A carriage drags the moving end of a cable chain along a gantry. Design the bracket between them.

- Datum: the first of two M3 holes in the carriage's flat top, at x = 0 and 20, y = 0. The top is z = 0. The screws there also hold the carriage to its guide and can be longer.
- The chain's end plate stands upright in the plane y = −11, on the side away from the screws. Its two M3 holes are at x = 40, z = 14 and 26.
- The chain's last rigid link reaches back to x = 19. From there the chain may bend at once, with a radius of 25 mm, towards positive y.
- The chain is 22 mm tall, centred on z = 20.
- The pull is 10 N at most, along x, reversing at every move. 400 a year.

The chain's plate is vertical and the carriage's top is level, so a folded angle joins them. I take 2 mm stainless 304: with 10 N acting 20 mm above the foot, the upright is loaded in its own plane and hardly bends.

The foot runs the full 53 mm and uses the two screws that are already there, so the carriage needs no extra holes. The upright is 33 mm high and backs the end plate, with clinch nuts for its screws, as there is little room for a spanner behind it.

What matters is where the upright stops. The chain bends towards the bracket's own side, so sheet beyond the last link would stand in its way. I cut the upright off at x = 19, exactly with the link, and take 5 mm off the foot there as well, which removes the fold. The foot itself passes below the chain.

The part in FreeCAD (millimetres):

```python
"""Chain driver. Its upright ends with the chain's last link, so that the chain can bend from there.

Drawn in the machine's coordinates: the brief's datum is at (404, 209, 345), and the axes point the same way.
"""

import FreeCAD as App
import Part
from FreeCAD import Vector
import math

CHASSIS_T = 2
TOWER_X = 414
BEAM_Z = (304, 319)
BRIDGE_TOP = 393
Y_RAIL = 199
SADDLE_T = 13
BLOCK_HIGH, BLOCK_HOLES = 13, [(x, y) for x in (-10, 10) for y in (-10, 10)]  # MGN12H
CHAIN_R = 25
CHAIN_LINK = (5, 21)
CHAIN_HOLES = [(0, -6), (0, 6)]
Y_ANCHOR = (383, 248, 365)
CLEARANCE = {3: 3.4, 3.5: 4.5, 4: 4.5, 5: 5.5}
CLINCH_HOLE = {3: 4.2, 4: 5.4, 6: 8.7}

x, y, z = TOWER_X + 30, Y_ANCHOR[1] - 2 * CHAIN_R, Y_ANCHOR[2]
low = BEAM_Z[1] + BLOCK_HIGH + SADDLE_T
start, end = TOWER_X - 16, x + 7
top, front = z + 13, y + 18
inside, outside = CHASSIS_T, 2 * CHASSIS_T  # bend radii


def point(across, up):
    return Vector(start, across, up)


def bend(r):
    """A quarter circle about the bend's axis, from the upright to the foot."""
    cy, cz, d = y + outside, low + outside, r * math.sqrt(0.5)
    return Part.Arc(point(cy - r, cz), point(cy - d, cz - d), point(cy, cz - r)).toShape()


def line(a, b):
    return Part.LineSegment(a, b).toShape()


section = Part.Wire([
    line(point(y, top), point(y, low + outside)),
    bend(outside),
    line(point(y + outside, low), point(front, low)),
    line(point(front, low), point(front, low + CHASSIS_T)),
    line(point(front, low + CHASSIS_T), point(y + outside, low + CHASSIS_T)),
    bend(inside),
    line(point(y + CHASSIS_T, low + outside), point(y + CHASSIS_T, top)),
    line(point(y + CHASSIS_T, top), point(y, top)),
])
piece = Part.Face(section).extrude(Vector(end - start, 0, 0))

# The upright is only as wide as the chain needs
piece = piece.cut(Part.makeBox(x - CHAIN_LINK[1], 2.5 * CHASSIS_T, BRIDGE_TOP - low, Vector(0, y, low)))

# Clearance holes to the saddle, clinch holes for the chain's end
holes = [Part.makeCylinder(CLEARANCE[3] / 2, CHASSIS_T + 2, Vector(TOWER_X + u, Y_RAIL + v, low - 1))
         for u, v in BLOCK_HOLES[1::2]]
holes += [Part.makeCylinder(CLINCH_HOLE[3] / 2, CHASSIS_T + 2, Vector(x - u, y - 1, z - v), Vector(0, 1, 0))
          for u, v in CHAIN_HOLES]
for hole in holes:
    piece = piece.cut(hole)

result = piece.removeSplitter()
Part.show(result)
```
